- Guides an aluminium piston in an anodised aluminium bore, so that the two never rub.
- Bore 63 H9. The piston is 62.4 mm across and in one piece, with a groove 12 mm wide and 59.8 mm in diameter at its floor.
- Two loose magnet halves, 59.6 mm across, lie in a narrower groove below that floor and have to be kept in.
- The load runs on its own guide, so only stray side forces arrive. Strokes of 150 mm at up to 800 mm/s, no added oil.
- -20 to +80 °C, and the air can be damp.
- 10,000 a year.

To pass over a one-piece piston the ring must open, so it is split and springs into the groove. Moulded nylon slides on anodised aluminium without added oil and is elastic enough for that.

It is 62.85 mm across and about 1.5 mm thick. In the smallest bore it has 0.15 mm of play on the diameter, so the piston's metal stays over 0.2 mm from the wall. At 11.6 mm wide it nearly fills the groove and covers both magnets.

Nylon grows with heat and water. Heat adds some 0.5% for 60 degrees. Water adds 0.7% at half humidity, but about 2.5% once the nylon is soaked, as undried compressed air can leave it. On a 192 mm circumference, 3% makes 5.8 mm. A 4 mm split would do at half humidity. Soaked, it would be 1.3 mm short, as the play in the bore gives only 0.5 mm more, and the ring could close up and jam. So the split (`BAND_GAP`) is 7 mm wide, which leaves 1.7 mm open at the worst. The ring's width grows by 0.35 mm and its thickness by 0.05 mm, which the groove and the play still take. Each magnet half spans almost 60 mm, so it can't leave through the split.

Faces and split are drafted both ways from the middle, where the mould parts. The gate is on an end face opposite the split, away from the sliding surface.

The part in build123d (millimetres):

```python
"""Wear ring. Drafted both ways from its middle."""

from math import radians, tan
from build123d import *

BORE = 63
DRAFT = 1
BAND_D = 62.85
BAND_GROOVE_D = 59.8
BAND_W = 11.6
BAND_GAP = 7  # takes 5.8 of growth when hot and soaked


def slope(degrees):
    return tan(radians(degrees))


def section(outline, plane=Plane.XY):
    """Half section of a ring, about the plane's x axis."""
    with BuildSketch(plane) as sketch:
        with BuildLine():
            Polyline([(x, d / 2) for x, d in outline], close=True)
        make_face()
    return sketch.sketch


lean = BAND_W * slope(0.5)
with BuildPart() as ring:
    revolve(section([(-BAND_W / 2, BAND_D - lean), (0, BAND_D), (BAND_W / 2, BAND_D - lean),
                     (BAND_W / 2, BAND_GROOVE_D + lean), (0, BAND_GROOVE_D), (-BAND_W / 2, BAND_GROOVE_D + lean)]), Axis.X)
    with BuildSketch():
        wide, narrow = BAND_GAP / 2 + BAND_W * slope(DRAFT), BAND_GAP / 2
        Polygon((-BAND_W, -wide), (0, -narrow), (BAND_W, -wide), (BAND_W, wide), (0, narrow), (-BAND_W, wide), align=None)
    extrude(amount=BORE, mode=Mode.SUBTRACT)

result = ring.part
```
